- Shields the four secondary terminals of an indoor current transformer from a 12 mm test finger. An inspector must read the connections with the wire seal intact.
- Datum: the upright terminal face, its centre line, and the frame below.
- Terminals: M6 screws at 11 and 33 mm each side of centre, 24 mm up, standing about 10 mm out. Barriers between them stand 4.5 mm out. Their wires are connected first and leave downward or forward.
- Above them the resin block overhangs by 24 mm, with its underside 48 mm up.
- At each side, 49.7 mm from centre, a bevel runs back at 33° to the terminal face for 28 mm. An M5 thread enters it squarely, 14.5 mm along and 33 mm up.
- Sealing screws: M5 × 8, cross-drilled, with 1 mm washers.
- Room: 148 mm wide, 58 mm forward.
- Indoor air to 40 °C, occasional condensation.
- 6,000 a year.

Reading the terminals through an unbroken seal calls for a clear part, so this is polycarbonate. Injection moulding forms walls, floor and ears in one piece.

- **Shape:** a front wall and two sides, 2 mm thick, with a 1° lean for release. The top is open because the overhang closes it: the 37 mm wall ends 1 mm below.
- **Ears:** angled at 33° to lie on the bevels. Screw less washer and ear leaves 8 − 1 − 2 = 5 mm of thread engaged. The holes are ovals of about 8 × 6 mm, cored straight from the front, with sideways play for the screws.
- **Floor:** 1.6 mm thick, cut by four 7 mm slots in line with the terminals. They are open at the back, so the cover slides on over connected wires.

**Test finger:** the standard finger narrows to a blunt wedge, which enters the 7 mm slots by up to about 6 mm. With the floor's underside 16 mm above the frame, the screw heads would be only 2 to 3 mm above it, and all four terminals could be touched. So the underside is 10 mm above the frame. The screw heads and their 12 mm washers are then at least 24 − 6 − 10 = 8 mm above it, beyond the finger's 6 mm.

Ring lugs that point down still hang within its reach, so the fitter must sleeve them up to the ring. The floor stops 5.5 mm short of the resin to leave the lugs room, so a thin tool could get in.

The model, in FreeCAD:

```python
"""Cover. y = 0 lies on the terminal face; z = 0 is the floor's underside, 10 mm above the frame."""

import math

import FreeCAD as App
import Part
from FreeCAD import Vector

WIDTH = 100
DRAFT = 0.5
BEVEL = 33
LEAN = math.tan(math.radians(DRAFT))
TERMINAL_PITCH = 22
TERMINAL_X = [(i - 1.5) * TERMINAL_PITCH for i in range(4)]
SEAL_ALONG = 14.5
SEAL_Z = 33
COVER_D, COVER_H, COVER_T, COVER_R, EAR_L, TAB_L, TAB_T = 26, 37, 2, 0.8, 22, 19.5, 1.6
COVER_DRAFT = 1  # both faces of the even wall lean outward
SLOT_W, SLOT_H, SLOT_DRAFT = 7, 4, 3
EAR_HOLE, EAR_HOLE_Z, EAR_R = (8, 6), 23, 1.5  # the hole's height keeps the floor a test finger's reach below the screws


def side_x(z):
    """Half width of the drafted block."""
    return WIDTH / 2 - z * LEAN


def on_bevel(side, along, z):
    """A place on a bevelled corner: along it from the terminal face, and z above the floor's underside; its z axis points outward."""
    foot = App.Placement(Vector(side * side_x(SEAL_Z), 0, z), App.Rotation(Vector(0, 0, 1), side * BEVEL))
    return foot * App.Placement(Vector(side * along, 0, 0), App.Rotation(Vector(1, 0, 0), 90))


def outline(points, radii):
    """A closed wire through the points, with each corner rounded to its radius (0 = sharp)."""
    count = len(points)
    corners = []
    for i, (point, radius) in enumerate(zip(points, radii)):
        to_last = (points[i - 1] - point).normalize()
        to_next = (points[(i + 1) % count] - point).normalize()
        inward = (to_last + to_next).normalize()
        angle = to_last.getAngle(to_next) / 2
        setback = radius / math.tan(angle)
        corners.append((
            point + to_last * setback,
            point + inward * (radius / math.sin(angle) - radius),
            point + to_next * setback,
        ))
    edges = []
    for i, (first, middle, last) in enumerate(corners):
        if radii[i] > 0:
            edges.append(Part.Arc(first, middle, last).toShape())
        edges.append(Part.LineSegment(last, corners[(i + 1) % count][0]).toShape())
    return Part.Wire(edges)


def wire_slots():
    low = SLOT_W / 2
    high = low - SLOT_H * math.tan(math.radians(SLOT_DRAFT))
    y = -COVER_D - COVER_T
    slots = []
    for x in TERMINAL_X:
        points = [Vector(x - low, y, 0), Vector(x + low, y, 0), Vector(x + high, y, SLOT_H), Vector(x - high, y, SLOT_H)]
        profile = Part.Face(outline(points, [0, 0, COVER_R, COVER_R]))
        slots.append(profile.extrude(Vector(0, COVER_D + 2 * COVER_T, 0)))
    return slots


def cover_plan(out, z):
    """The outline of the cover's form at height z."""
    c, s = math.cos(math.radians(BEVEL)), math.sin(math.radians(BEVEL))
    grow = z * math.tan(math.radians(COVER_DRAFT))
    shift = out + grow
    half = WIDTH / 2 - COVER_T + shift
    along = EAR_L + COVER_T - out + grow
    tip = Vector(side_x(SEAL_Z) + along * c + shift * s, along * s - shift * c, z)
    right = [
        Vector(half, COVER_T - shift - COVER_D, z),
        Vector(half, (half - side_x(SEAL_Z)) * s / c - shift / c, z),
        tip,
        tip + Vector(-s, c, 0) * (2 * COVER_T),
    ]
    radii = [max(out, COVER_R) + grow, max(COVER_T - out, COVER_R) - grow, 0, 0]
    left = [Vector(-v.x, v.y, v.z) for v in reversed(right)]
    return outline(right + left, radii + radii[::-1])


def cover_form(out):
    """All that lies behind the cover's inner face (out = 0) or its outer face; y = 0 lies on the terminal strip."""
    return Part.makeLoft([cover_plan(out, 0), cover_plan(out, COVER_H)], True, True)


def cover_blank():
    """The cover without the holes in its ears."""
    blank = cover_form(COVER_T).cut(cover_form(0))
    ear_ends = [e for e in blank.Edges if abs(e.Length - COVER_T) < 0.01 and e.CenterOfMass.y > EAR_L / 3]
    blank = blank.makeFillet(EAR_R, ear_ends)

    tab = Part.makeBox(WIDTH - COVER_T, TAB_L, TAB_T, Vector(-(WIDTH - COVER_T) / 2, COVER_T / 2 - COVER_D, 0))
    blank = blank.fuse(tab).removeSplitter()
    # The tab's edges along the wall, without its free back edge
    inside = [e for e in blank.Edges if abs(e.CenterOfMass.z - TAB_T) < 0.01 and e.CenterOfMass.y < -COVER_D / 3]
    blank = blank.makeFillet(COVER_T / 4, inside)

    # A wire leaves through each slot
    blank = blank.cut(wire_slots())
    tab_corners = [
        e for e in blank.Edges
        if abs(e.tangentAt(e.FirstParameter).z) > 0.9
        and abs(e.CenterOfMass.x) < WIDTH / 2 - SLOT_W
        and e.CenterOfMass.y > -COVER_D / 3
    ]
    return blank.makeFillet(COVER_R, tab_corners)


def ear_pin(side, length):
    """The room of an ear's oval hole, cored from the front."""
    middle = on_bevel(side, SEAL_ALONG, EAR_HOLE_Z).multVec(Vector(0, 0, COVER_T / 2))
    a = (EAR_HOLE[0] - EAR_HOLE[1]) / 2
    wires = []
    for back in (length, 0):
        r = EAR_HOLE[1] / 2 + back * math.tan(math.radians(COVER_DRAFT))
        centre = middle + Vector(0, 3 * COVER_T - back, 0)
        p1, p2 = centre + Vector(a, 0, -r), centre + Vector(a, 0, r)
        p3, p4 = centre + Vector(-a, 0, r), centre + Vector(-a, 0, -r)
        wires.append(Part.Wire([
            Part.Arc(p1, centre + Vector(a + r, 0, 0), p2).toShape(),
            Part.LineSegment(p2, p3).toShape(),
            Part.Arc(p3, centre + Vector(-a - r, 0, 0), p4).toShape(),
            Part.LineSegment(p4, p1).toShape(),
        ]))
    return Part.makeLoft(wires, True, True)


result = cover_blank().cut([ear_pin(s, 6 * COVER_T) for s in (-1, 1)])
Part.show(result)
```
